Short cross shafts in a robot's wrist each carry a bevel gear inside the housing and a spur gear outside. Design the holder that lets shaft and bearings go in as one unit. Depths count inward from the housing's outer face.
- The housing has a recess of 113 mm, 12 mm deep, then a 75 mm bore. Four M6 threads stand in the recess's floor on a 94 mm circle.
- A shim of about 0.5 mm on that floor sets the bevel gears' mesh.
- Two ball bearings, 20 × 47 × 14 mm, lie at 6 to 20 mm and 52 to 66 mm.
- The spur gear, 155 mm across, turns 1 mm outside the housing's face. Its 28 mm hub reaches 6 mm in.
- The bevel gear's 56 mm back begins at 71 mm, and its 28 mm hub reaches the inner bearing.
- The bevel gear pushes outward with up to 0.6 kN.
- One holder in three also carries a bearing of the wrist's joint on its outside, 75 × 115 × 20 mm, at 42 to 62 mm.
- 4,500 a year.

Everything here is round about one axis, and both bearing seats must line up. So the holder is turned from C45 with one straight 47 mm bore.

At the inner end a 3 mm lip with a 42 mm hole stops the bearing's outer ring and lets the gear's hub through. It ends at 69 mm, 2 mm short of the bevel gear's back. At the outer end a groove takes a retaining ring, which carries the 0.6 kN of outward thrust. The ring is open enough in the middle to pass the spur gear's hub.

The body is 74.96 mm right to its inner end, so it slides in the housing's bore and in the wrist joint's bearing. The rim is 112 mm across and 11.5 mm thick, so with the shim it comes flush with the housing. The spur gear passes only 1 mm above, so the four M6 heads sink into counterbores 6.5 mm deep. That leaves 5 mm of steel beneath them.

The part in CadQuery (millimetres):

```python
"""Cartridge. z = 0 is the housing's outer face; depths inward are negative z."""

import cadquery as cq

SLIP = 0.04  # off a spigot or shaft that slides in
SHIM = 0.5  # nominal; chosen at assembly
RING_PLAY = 0.2  # between a retaining ring's groove and what it retains
LEAD = 0.8  # lead-in chamfer
CLEAR = {6: 6.6}
SINK = {6: 11}
RINGS = {47: (49.5, 1.85)}

CARTRIDGE_D, CARTRIDGE_RIM, CARTRIDGE_RIM_T = 75, 112, 12
GEAR_W = 16
SIDE_FACE, SIDE_GEAR_L = GEAR_W + 1, 23  # how far the spur gear's outer face stands off the housing, and the gear's length with its hub
CROSS_BEARINGS = (-66, SIDE_FACE - SIDE_GEAR_L - 14)
CARTRIDGE_GROOVE = CROSS_BEARINGS[1] + 14 + RING_PLAY  # its ring takes the bevel's thrust

spigot = CARTRIDGE_D - SLIP
shoulder = SHIM - CARTRIDGE_RIM_T
floor, width = RINGS[47]

# diameter, z
profile = [
    # outside
    (spigot - 2 * LEAD, -69),
    (spigot, -69 + LEAD),
    (spigot, shoulder),
    (CARTRIDGE_RIM - 2 * LEAD, shoulder),
    (CARTRIDGE_RIM, shoulder + LEAD),
    (CARTRIDGE_RIM, -LEAD),
    (CARTRIDGE_RIM - 2 * LEAD, 0),
    # bore
    (47 + 2 * LEAD, 0),
    (47, -LEAD),
    (47, CARTRIDGE_GROOVE + width),
    (floor, CARTRIDGE_GROOVE + width),
    (floor, CARTRIDGE_GROOVE),
    (47, CARTRIDGE_GROOVE),
    (47, CROSS_BEARINGS[0]),
    (42 + 2 * LEAD, CROSS_BEARINGS[0]),
    (42, CROSS_BEARINGS[0] - LEAD),
    (42, -69 + LEAD),
    (42 + 2 * LEAD, -69),
]

piece = (
    cq.Workplane("XZ")
    .polyline([(d / 2, z) for d, z in profile])
    .close()
    .revolve(360, (0, 0), (0, 1))
)

# screws
piece = (
    piece.faces(">Z")
    .workplane(origin=(0, 0, 0))
    .polarArray(94 / 2, 45, 360, 4)
    .cboreHole(CLEAR[6], SINK[6], 6.5)
)

result = piece
```
